This is the metal shell of a USB-C socket on the edge of a robot's circuit board. It guides the plug and takes its push and pull, up to 20 N, so that the contacts don't.

Datum: board top, at the middle of the socket, plug entering from -y. The plug is 8.25 x 2.4 mm. The board is 1.6 mm thick and its edge is at y -3.5. It has four plated slots, 0.6 mm wide, at x ±4.32: two are 1.7 mm long, centred at y 3.13, and two are 1.2 mm long, centred at y -1.05. A plastic insulator, 8.34 x 2.66 mm with 1 mm corners, fills the rear from y 2.55 to 3.65, its middle 1.63 mm above the board. The shell must hold it against the plug's push and pull. Contact tails leave behind it and run down its rear face to the board, out to x ±3.5; they must not touch the shell.

Other parts sit under the board, so nothing may stand out below. Yearly need: 60,000.

The shell has to be thin, stiff and hard-wearing at the mouth. Stainless steel 304, 0.3 mm thick, is all of these, and it can be stamped and rolled from strip. Solder doesn't wet it bare with the usual flux for electronics, so the stamped shell must be nickel-plated.

Its inside follows the insulator, 8.34 x 2.66 mm, which leaves the plug 0.09 mm of play across and 0.26 mm in height. The outside is then 8.94 x 3.26 mm. At 7.3 mm long it covers the insulator at the rear and stands about 0.2 mm past the board's edge, so the plug meets the shell first.

Four legs continue the side walls down into the slots. The rear pair is 1 mm long and the front pair 0.5 mm, which leaves 0.35 mm at each end for solder. Together they have 0.9 mm² of section, so a 20 N pull shears them with 22 MPa. They end 1 mm below the board's top, inside its thickness.

One strip can't give both a leg and a whole lower corner beside it. So each leg is cut out of the corner and the floor, 2.3 mm long from the end of the straight side wall, and left straight. The slit round it is 0.3 mm wide, as much as the strip is thick, so that it can be punched and the leg stands clear of the corner. This leaves an opening 0.6 mm wider than the leg at the front pair; at the rear pair it runs out at the shell's end.

The floor ends at y 3.35, 0.3 mm short of the contact tails. At the shell's full length, to y 3.65, it would touch them and short them.

Once the insulator is in, a groove is pressed across the top at y 3.1, 0.2 mm into the plastic. It is 4.2 mm long at the top and 3.8 mm at the bottom, so it bears 20 N on 0.8 mm², with 25 MPa. Shallow dimples that end at y 2.3 would miss the insulator by 0.25 mm, and the plug's force would reach the contacts.

CAD program (build123d, mm):

```python
"""USB shell."""

from build123d import *

DOWN = (Align.CENTER, Align.CENTER, Align.MAX)
SIDES = (1, -1)
USB_W, USB_H, USB_L, USB_WALL = 8.94, 3.26, 7.3, 0.3  # USB Type-C receptacle
USB_LEG_X = 4.32
USB_LEGS = ((3.13, 1.7), (-1.05, 1.2))
USB_CORNER_R = 1.3
USB_FLOOR_END = 3.35  # the contact tails come down at 3.65
USB_SLIT = 0.3  # round each leg
USB_OPENING_X = 2.37  # from here to the straight side wall the strip is 2.6 long: a leg of 2.3 and its slit
USB_GROOVE_Y, USB_GROOVE, USB_GROOVE_DEPTH = 3.1, (4.2, 0.6), 0.2

with BuildPart() as shell:
    with BuildSketch(Plane.XZ):
        with Locations((0, USB_H / 2)):
            RectangleRounded(USB_W, USB_H, USB_CORNER_R)
            RectangleRounded(USB_W - 2 * USB_WALL, USB_H - 2 * USB_WALL, USB_CORNER_R - USB_WALL, mode=Mode.SUBTRACT)
    extrude(amount=USB_L / 2, both=True)
    # the floor stops short of the contact tails
    with Locations((0, USB_FLOOR_END + USB_L / 2, USB_CORNER_R)):
        Box(2 * USB_W, USB_L, 2 * USB_CORNER_R, align=DOWN, mode=Mode.SUBTRACT)
    # each leg is cut out of the corner and the floor, and left straight
    for y, length in USB_LEGS:
        with Locations(*[(s * (USB_OPENING_X + USB_W / 2), y, USB_CORNER_R) for s in SIDES]):
            Box(USB_W, length - 0.7 + 2 * USB_SLIT, 2 * USB_CORNER_R, align=DOWN, mode=Mode.SUBTRACT)
        with Locations(*[(s * USB_LEG_X, y, USB_H / 2) for s in SIDES]):
            Box(USB_WALL, length - 0.7, USB_H / 2 + 1, align=DOWN)
    # a groove across the top, pressed into the insulator: the wall bulges inward as deep as the groove
    for z, mode in ((USB_H - USB_WALL, Mode.ADD), (USB_H, Mode.SUBTRACT)):
        with BuildSketch(Plane.XY.offset(z)):
            with Locations((0, USB_GROOVE_Y)):
                Rectangle(*USB_GROOVE)
        extrude(amount=USB_GROOVE_DEPTH, dir=(0, 0, -1), taper=45, mode=mode)

result = shell.part
```
